- Bracket that lets a camera arm lean out from a carriage on a vertical rail, and holds it at the angle chosen with a spanner.
- Datum: the carriage's M8 clamp screw, on the carriage's flat outer face.
- Carriage: M6 threads 21 mm to each side, at heights 0 and 32 mm. A second M8 screw sits at height 32 mm.
- Arm: two bars with inner faces 80 mm apart. They hinge on M8 bolts 30 mm out from the face at height 0, and have an M6 clamping bolt 34 mm along from the hinge.
- Leans from 20° to 45° off upright.
- The clamp screw has a 44 mm hand knob, 46 to 60 mm out from the face. Fingers must reach it.
- Worst moment about the hinge: 75 N m.
- Outdoors. 10 a year.

The bars want two parallel faces 80 mm apart, standing on a flat base: a U of 4 mm sheet. 5052 bends without cracking at the 5 mm inner radius. At ten a year, laser cutting and two bends beat milling it from a block.

Each leg has an 8.4 mm hinge hole and an arc slot at 34 mm radius, 6.3 mm wide, from 20° to 45°. At a friction of 0.15, two M6 bolts at 6 kN hold 2 × 900 × 0.034 = 61 N m there, and the M8 hinge bolts add about 20 N m. If they slip, the slot's end stops the arm.

The slots are cut in the flat. The hinge holes are drilled after bending, so they line up.

Beside the knob the legs are cut back at a slope to let fingers in, and they reach their full 66 mm only where the slot needs metal around it.

The model, in CadQuery:

```python
"""Sensor fork, about the clamp screw on the carriage's face: Y runs up the rail, Z out from the carriage."""

import math

import cadquery as cq

CLEAR = {3: 3.4, 4: 4.5, 5: 5.5, 6: 6.6, 8: 9.0, 10: 11.0}
FORK_W, FORK_T, FORK_R, FORK_SPAN, FORK_LEG, FORK_PIVOT = 80, 4, 5, (-15, 46), 66, 30
PEG_Z = 32
FORK_SCREWS = [(x, z) for x in (-21, 21) for z in (0, PEG_Z)]
CHEEK_LOCK = 34  # from the lower bolt to a second one, which clamps in an arc slot of the fork
SENSOR_SLOT = (20, 45)


def arc_slot(plane, r, angles, w):
    def polar(radius, angle):
        a = math.radians(angle)
        return radius * math.cos(a), radius * math.sin(a)

    start, end = angles
    middle = (start + end) / 2
    inner, outer = r - w / 2, r + w / 2
    return (
        plane.moveTo(*polar(outer, start))
        .threePointArc(polar(outer, middle), polar(outer, end))
        .tangentArcPoint(polar(inner, end), relative=False)
        .threePointArc(polar(inner, middle), polar(inner, start))
        .tangentArcPoint(polar(outer, start), relative=False)
        .close()
    )


def block(width, z, radius):
    """A block over the fork's span, its two lower edges rounded."""
    return (
        cq.Workplane("XY")
        .box(width, high - low, FORK_LEG, centered=(True, False, False))
        .translate((0, low, z))
        .edges("|Y and <Z")
        .fillet(radius)
    )


slot = SENSOR_SLOT

low, high = FORK_SPAN

# the bent sheet
part = block(FORK_W, 0, FORK_R + FORK_T).cut(block(FORK_W - 2 * FORK_T, FORK_T, FORK_R))

# the outline of its legs
side = (
    cq.Workplane("YZ")
    .polyline([(low, -20), (high, -20), (high, FORK_LEG), (18, FORK_LEG), (low, FORK_PIVOT + 8)])
    .close()
    .extrude(FORK_W, both=True)
    .edges("|X")
    .fillet(8)
)
part = part.intersect(side)

# holes in the base
part = part.cut(
    cq.Workplane("XY").pushPoints([(0, 0), (0, PEG_Z)]).circle(CLEAR[8] / 2).extrude(FORK_T)
)
part = part.cut(
    cq.Workplane("XY").pushPoints(FORK_SCREWS).circle(CLEAR[6] / 2).extrude(FORK_T)
)

# pivot and arc slot through both legs
pivot = cq.Workplane("YZ", origin=(0, 0, FORK_PIVOT))
part = part.cut(pivot.circle(8.4 / 2).extrude(FORK_W, both=True))
lock = cq.Workplane("YZ", origin=(0, 0, FORK_PIVOT))
part = part.cut(arc_slot(lock, CHEEK_LOCK, slot, 6.3).extrude(FORK_W, both=True))

result = part
```
